- Holds a grinding spindle's stator between front shield and rear cover, and cools it.
- Coordinates: (mm behind the front face, mm above the axis). Rear face at 76.
- Steel stator: 45.05 mm outside, from 16 to 56.
- Both spigots: 44.98 x 3 mm, with a 45 x 1 O-ring. M3 screws 26.2 mm sideways, 16.5 up and down, reach 10 mm in at the front, 9 behind.
- Cooling air, 26.5 mm to the near side: enters in front at height 0. The cover joins 0 to -5, the shield -5 to -10. It leaves behind at -10.
- Near side: 1.6 x 4 mm rating-plate pins (19, -13.5), (57, 13.5).
- Far side: M2.5 box screws (5.5, ±11.5), (53, ±11.5); 7 mm lead bush (10.5, 0); 3.1 mm terminals (16.5, ±3.5), (22, ±3.5), (27.5, 3.5); M3 earth screw (27.5, -3.5); M4 stator dog screw (36, 0).
- 300 N leaning down at 83; 30 K rise; mist.
- Height limit 60 mm. 300 a year.

One section serves the whole length, so I extrude it in 6063-T6 and saw it to length. At 300 a year that is about 23 m of profile. A single 45 H7 bore, cut straight through, takes the stator and both spigots and keeps them in line. Chamfers of 1.4 mm at its ends squeeze the O-rings.

The body is 50 mm high and 60 mm wide. That leaves 2.5 mm over the bore but 7.5 mm at the sides, where screws and air need metal. Three 3 mm ducts run through the near wall, with 2 mm left outside them.

The stator is shrunk in with 0.05 mm of interference, or 0.025 mm in the largest bore. Over 30 K, aluminium outgrows steel by 45 x 11e-6 x 30 = 0.015 mm, so the dog screw guards against turning.

The leaning hand pulls on the two upper front screws, 41.5 mm above the lower edge: 300 x 83 / (2 x 41.5) = 300 N each. Their threads are 12 mm deep, which leaves 2 mm beyond the screw.

CAD program (build123d, mm):

```python
"""Housing. The origin is on the axis at the front face; z runs to the rear, y up, x to the far side."""

from math import sqrt
from build123d import *

BODY_W, SIDE_H = 60, 38  # the belly mirrors the roof
CROWN_R, CROWN_W, BLEND_R = 25, 23, 10
HOUSING_L = 76
CORNER_Y = 26.2
CORNER_Z = 16.5
M3 = 3
CORNER_TAP = 12
SEAL_SEAT = 1.4
DUCT_D = 3
DUCT_Y = 26.5
DUCT_PITCH = 5
STATOR_D = 45
STACK_L = 40
STACK_X = 16
DOG_X = STACK_X + STACK_L / 2
DOG_THREAD = 4
BOX_X = 2
BOX_L = 55
SCREW_Y = 11.5
M25 = 2.5
BOX_SCREWS = [(x, y) for x in (3.5, BOX_L - 4) for y in (-SCREW_Y, SCREW_Y)]
LEAD_X, LEAD_D, SIDE_TAP = 10.5, 7, 5.5  # in the housing's far side
POST_X, POST_Z = (16.5, 22, 27.5), 3.5  # five solder terminals and the earth screw stand under the lid
POSTS = {"U": (POST_X[0], POST_Z), "V": (POST_X[1], POST_Z), "W": (POST_X[2], POST_Z), "PTC1": (POST_X[0], -POST_Z), "PTC2": (POST_X[1], -POST_Z)}
EARTH_X, EARTH_Z = POST_X[2], -POST_Z
POST_SHANK = 3
POST_SHANK_L = 3.5
RIVETS, RIVET_D, RIVET_L = [(-19, -13.5), (19, 13.5)], 1.6, 4
CORNERS = [(y, z) for y in (-CORNER_Y, CORNER_Y) for z in (-CORNER_Z, CORNER_Z)]
DUCTS = [(-DUCT_Y, -k * DUCT_PITCH) for k in range(3)]


def body_section():
    crease = (CROWN_W / 2, sqrt(CROWN_R**2 - (CROWN_W / 2) ** 2))
    with BuildSketch() as section:
        with BuildLine() as outline:
            Polyline((BODY_W / 2, 0), (BODY_W / 2, SIDE_H / 2), crease)
            RadiusArc(crease, (-crease[0], crease[1]), -CROWN_R)
            Polyline((-crease[0], crease[1]), (-BODY_W / 2, SIDE_H / 2), (-BODY_W / 2, 0))
            mirror(about=Plane.XZ)
        make_face()
        fillet(section.vertices().filter_by_position(Axis.X, -CROWN_W, CROWN_W), BLEND_R)
    return section.sketch


with BuildPart() as housing:
    extrude(body_section(), HOUSING_L)
    with Locations(-Plane.XY, Plane.XY.offset(HOUSING_L)):
        CounterSinkHole(STATOR_D / 2, STATOR_D / 2 + SEAL_SEAT, HOUSING_L, 90)
        with Locations(*CORNERS):
            Hole(M3 / 2, CORNER_TAP)
    with Locations(*DUCTS):
        Hole(DUCT_D / 2)
    with Locations(Plane((BODY_W / 2, 0, 0), (0, 0, 1), (1, 0, 0))):
        with Locations((LEAD_X, 0)):
            Hole(LEAD_D / 2, BODY_W / 4)
        with Locations((EARTH_X, -EARTH_Z)):
            Hole(M3 / 2, BODY_W / 4)
        with Locations(*[(x, -z) for x, z in POSTS.values()]):
            Hole(POST_SHANK / 2, POST_SHANK_L + 0.5)
        with Locations((DOG_X, 0)):
            Hole(DOG_THREAD / 2, BODY_W / 4)
        with Locations(*[(BOX_X + x, y) for x, y in BOX_SCREWS]):
            Hole(M25 / 2, SIDE_TAP)
    with Locations(Plane((-BODY_W / 2, 0, HOUSING_L / 2), (0, 0, 1), (-1, 0, 0))), Locations(*RIVETS):
        Hole(RIVET_D / 2, RIVET_L + 0.5)

result = housing.part
```
